A fruit-picking gripper has two fingers that open and close as mirror images. One servo turns the first finger's crank, and a pair of gears makes the second follow.

- The two axes are 28 mm apart, at 1:1. When they are set by hand, they may end up 0.2 mm closer.
- One gear is screwed to the servo's horn, and the other turns on a fixed brass journal of 4.94 mm.
- Each gear carries a crank, held by two M3 screws on the crank's centre line, 7 mm either side of the axis.
- Both cranks must stand at equal angles. One design should fit both places.
- Travel is 70 degrees. If one finger jams, the teeth carry the servo's full 0.35 N m.
- Damp air, no grease near fruit. 12 a year.

Running dry on brass in damp air points to acetal. Against its twin it is a weaker choice, as dry acetal wears faster on acetal than on another plastic. The gears turn only 70 degrees and bear the full torque only in a jam, so the pair is kept, but its backlash must be checked in use and both gears replaced when it grows. The blank is turned and its 5 mm bore reamed in one holding, so that the hobbed teeth run true to it.

Module 1 with 28 teeth gives the 28 mm between axes. At 0.35 N m the tooth force is 25 N (0.35 / 0.014). With a 5 mm face that means about 14 MPa at the tooth's root (25 / (5 x 1 x 0.35)), which acetal bears.

Each tooth is cut 0.15 mm thin, so the pair has 0.3 mm of backlash. Axes 0.2 mm too close use up about half of that.

The two 3.4 mm screw holes lie a quarter of a tooth pitch off a tooth's centre. With the cranks mirrored, a tooth of one gear then meets a gap of the other, and the same gear fits both sides. That holds only while both gears lie the same way up: with one turned over, the cranks stand half a pitch, or 6.4 degrees, apart. The two faces would otherwise look alike, so a ring of 22 mm diameter is scribed 0.2 mm deep into one of them in the lathe. The screw holes of every gear are drilled from that face, to the same side of a tooth, and both gears are fitted with the ring away from their cranks. There it still shows round the servo's 20 mm horn.

The model, in build123d:

```python
"""Gear."""

import math
from build123d import *

M3_CLEAR = 3.4


class Servo:
    """Sizes of a hobby servo; heights are measured down from the face of its horn."""

    def __init__(self, length, width, nose, ears, holes, top, ear_top, ear_bottom, bottom, horn_d, horn_pcd, horn_t):
        self.length, self.width, self.nose, self.ears, self.hole_pitch = length, width, nose, ears, holes
        self.horn_d, self.horn_pcd, self.horn_t = horn_d, horn_pcd, horn_t
        self.top, self.ear_top, self.ear_bottom, self.bottom = top, ear_top, ear_bottom, bottom
        self.middle = nose - length / 2
        self.holes = [(self.middle + i * holes[0] / 2, j * holes[1] / 2) for i in (-1, 1) for j in (-1, 1)]
        self.horn_holes = [(horn_pcd / 2 * i, horn_pcd / 2 * j) for i, j in ((1, 0), (-1, 0), (0, 1), (0, -1))]


STANDARD = Servo(40, 20, 10, 54, (48, 10), 6.5, 14, 16.5, 43.5, 20, 14, 3)  # with an aluminium horn
MODULE, TEETH, GEAR_W, BACKLASH = 1, 28, 5, 0.15
JOURNAL_D = 5
MARK_D, MARK_W, MARK_DEPTH = 22, 0.4, 0.2  # scribed ring, outside the servo's horn
CUT = Mode.SUBTRACT


def polar(r, angle):
    return r * math.cos(math.radians(angle)), r * math.sin(math.radians(angle))


GEAR_PHASE = 90 / TEETH  # the screw holes lie a quarter of a pitch off a tooth, so one gear serves both sides
GEAR_SCREWS = [polar(STANDARD.horn_pcd / 2, a + GEAR_PHASE) for a in (0, 180)]

pitch_r = MODULE * TEETH / 2
base_r, root_r, tip_r = pitch_r * math.cos(math.radians(20)), pitch_r - 1.25 * MODULE, pitch_r + MODULE
involute = lambda r: math.degrees(math.tan(math.acos(base_r / r)) - math.acos(base_r / r))
half = lambda r: 90 / TEETH - math.degrees(BACKLASH / 2 / pitch_r) + involute(pitch_r) - involute(max(r, base_r))
with BuildPart() as gear:
    with BuildSketch():
        with BuildLine():
            for a in (360 * k / TEETH for k in range(TEETH)):
                for s in (-1, 1):
                    Line(*[polar(r, a + s * half(r)) for r in (root_r, base_r)])
                    ThreePointArc(*[polar(r, a + s * half(r)) for r in (base_r, pitch_r, tip_r)])
                Line(polar(tip_r, a - half(tip_r)), polar(tip_r, a + half(tip_r)))
                Line(polar(root_r, a + half(root_r)), polar(root_r, a + 360 / TEETH - half(root_r)))
        make_face()
        Circle(JOURNAL_D / 2, mode=CUT)
        with Locations(*GEAR_SCREWS):
            Circle(M3_CLEAR / 2, mode=CUT)
    extrude(amount=GEAR_W)
    with BuildSketch(Plane.XY.offset(GEAR_W)):  # the ring marks the face that lies away from the crank
        Circle((MARK_D + MARK_W) / 2)
        Circle((MARK_D - MARK_W) / 2, mode=CUT)
    extrude(amount=-MARK_DEPTH, mode=CUT)

result = gear.part
```
